In our drain machine a bent steel tube leads the cable out of a spinning drum. The tube must not wander lengthwise, and this part stops it.

Measure from the front face of the drum's plastic nose, forward along the tube. The tube is 19.05 mm in diameter with a 1.5 mm wall, zinc plated, and slides through the nose. At 22.5 mm begins the 30 mm flange of a fixed plastic bush, in which the tube turns at 164 rpm. Between 19 and 24 mm a fixed plate stands below the tube, with a notch of 36 mm radius about the tube's axis.

The part turns with the tube and may touch nose or flange lightly; only the cable's drag pushes it. It has to go on over the plated tube by hand and be set in place at assembly. It works in dirty water. Quantity: 2,000 a year.

The part fills the gap between nose and flange, so it can stop the tube both ways. At 21 mm long it leaves 1.5 mm of play in the 22.5 mm gap, and its flat faces rub on plastic without pinching.

I turn it from free-cutting steel 11SMnPb30 and zinc plate it. The bore is 19.25 mm, 0.2 mm over the bare tube, so it still slides once the tube is plated. Both mouths have a 0.5 mm chamfer to start it.

An M6 set screw at mid-length fixes it anywhere on the tube, so the tube needs no groove or hole in its thin wall. The 34 mm outside diameter gives a wall of 7.4 mm. A 6 mm long screw then sinks below the surface, and nothing sticks out of a spinning part.

The model, in CadQuery:

```python
"""Guide collar. z runs forward from its rear face, which is set 0.3 mm ahead of the nose."""

import cadquery as cq

COLLAR_D, COLLAR_BORE, COLLAR_L, COLLAR_CHAMFER = 34, 19.25, 21, 0.5  # slides over the plated tube


collar = (
    cq.Workplane("XY")
    .circle(COLLAR_D / 2)
    .circle(COLLAR_BORE / 2)
    .extrude(COLLAR_L)
    .edges("%CIRCLE")
    .chamfer(COLLAR_CHAMFER)
)
cross_hole = cq.Workplane("YZ", origin=(0, 0, COLLAR_L / 2)).circle(3).extrude(COLLAR_D / 2)

result = collar.cut(cross_hole)
```
